A short bent tube, made in two halves that meet in the plane of the bend, leads air out of a cornet's first valve; this is the half whose path turns right when you look into its hollow, and 3,000 are needed a year. From the valve's axis, the tube passes through a 12.75 mm port in a casing of 17 mm bore and 20 mm outside, must stay behind that bore, and enters a 12.8 mm ferrule whose mouth lies 17.07 mm out and 2.93 mm to the side, facing 45 degrees off the port; the air path is 11.7 mm. The mating half's outer skin reaches 0.75 mm past the joint plane and its inner skin stops 1.15 mm short, and the brazed pair holds wet air at 0.15 bar.

The port and the ferrule leave room for one 45 degree bend of 10 mm radius, starting at the casing's face. A straight of 4 mm follows it, as the lap inside the ferrule.

I press the half from 0.5 mm sheet of 70/30 brass, which is ductile enough for so tight a form. With the 11.7 mm bore that gives 12.7 mm outside, a solder fit in both neighbours.

The long edges are coined to a bevel that lies under the mate's. The inner skin runs 0.75 mm past the joint plane and the outer skin stops 0.95 mm short. The halves then lap by 1.5 mm, three times the wall, without a step in the air path, and 0.2 mm stays open beyond the mate's tip for the braze.

The valve end is coped to a radius of 8.6 mm, 0.1 mm behind the bore, so the piston never touches it.

The model, in FreeCAD:

```python
"""Knuckle right half."""

from math import cos, radians, sin
import FreeCAD as App
import Part
from FreeCAD import Vector

TUBE = 12.7
WALL = 0.5
BORE = TUBE - 2 * WALL
LAP = 4
SCARF = 3 * WALL  # lap of the shells' bevelled edges
SCARF_ROOM = 0.2  # the inner shell's bevel runs on past its mate's tip, which leaves a gap for the braze
CROOK_R = 10
KNUCKLE_BEND = 45
CASING_D = 20
CASING_BORE = 17
COPE_D, ROOT = CASING_BORE + 0.2, 5  # a knuckle starts ROOT from the valve's axis and is coped just behind the bore


def scarf(bore):
    """Root and tip of the shell's bevelled edge, beside and above its axis, each with its radius."""
    r, ends = (bore + WALL) / 2, ((1, -SCARF / 2 - SCARF_ROOM), (-1, SCARF / 2))
    points = []
    for side, arc in ends:
        radius = r + side * WALL / 2
        points.append((radius * cos(arc / r), radius * sin(arc / r), radius))
    return points


def half_ring(bore):
    (root_x, root_y, root_r), (tip_x, tip_y, tip_r) = scarf(bore)
    root_left, root_right = Vector(ROOT, root_x, root_y), Vector(ROOT, -root_x, root_y)
    tip_left, tip_right = Vector(ROOT, tip_x, tip_y), Vector(ROOT, -tip_x, tip_y)
    edges = [
        Part.Arc(root_left, Vector(ROOT, 0, -root_r), root_right).toShape(),
        Part.LineSegment(root_right, tip_right).toShape(),
        Part.Arc(tip_right, Vector(ROOT, 0, -tip_r), tip_left).toShape(),
        Part.LineSegment(tip_left, root_left).toShape(),
    ]
    return Part.Face(Part.Wire(edges))


bend = radians(KNUCKLE_BEND)
run = Vector(CASING_D / 2 - ROOT, 0, 0)
pivot = Vector(CASING_D / 2, -CROOK_R, 0)
clockwise = Vector(0, 0, -1)

# Half of a tight bend. The bender stops at R 20, so these are pressed as two shells, brazed on a scarf and balled out
start = half_ring(BORE)
bend_start = start.translated(run)
bend_end = bend_start.rotated(pivot, clockwise, KNUCKLE_BEND)
shell = start.extrude(run).multiFuse([
    bend_start.revolve(pivot, clockwise, KNUCKLE_BEND),
    bend_end.extrude(Vector(LAP * cos(bend), -LAP * sin(bend), 0)),
])

# Notched to follow the bore of the valve, 0.1 behind it
cope = Part.makeCylinder(COPE_D / 2, 2 * TUBE, Vector(0, 0, -TUBE))
cope = cope.rotated(Vector(0, 0, 0), Vector(0, 0, 1), 180)  # keeps the seam out of the notch

result = shell.cut(cope)
Part.show(result)
```
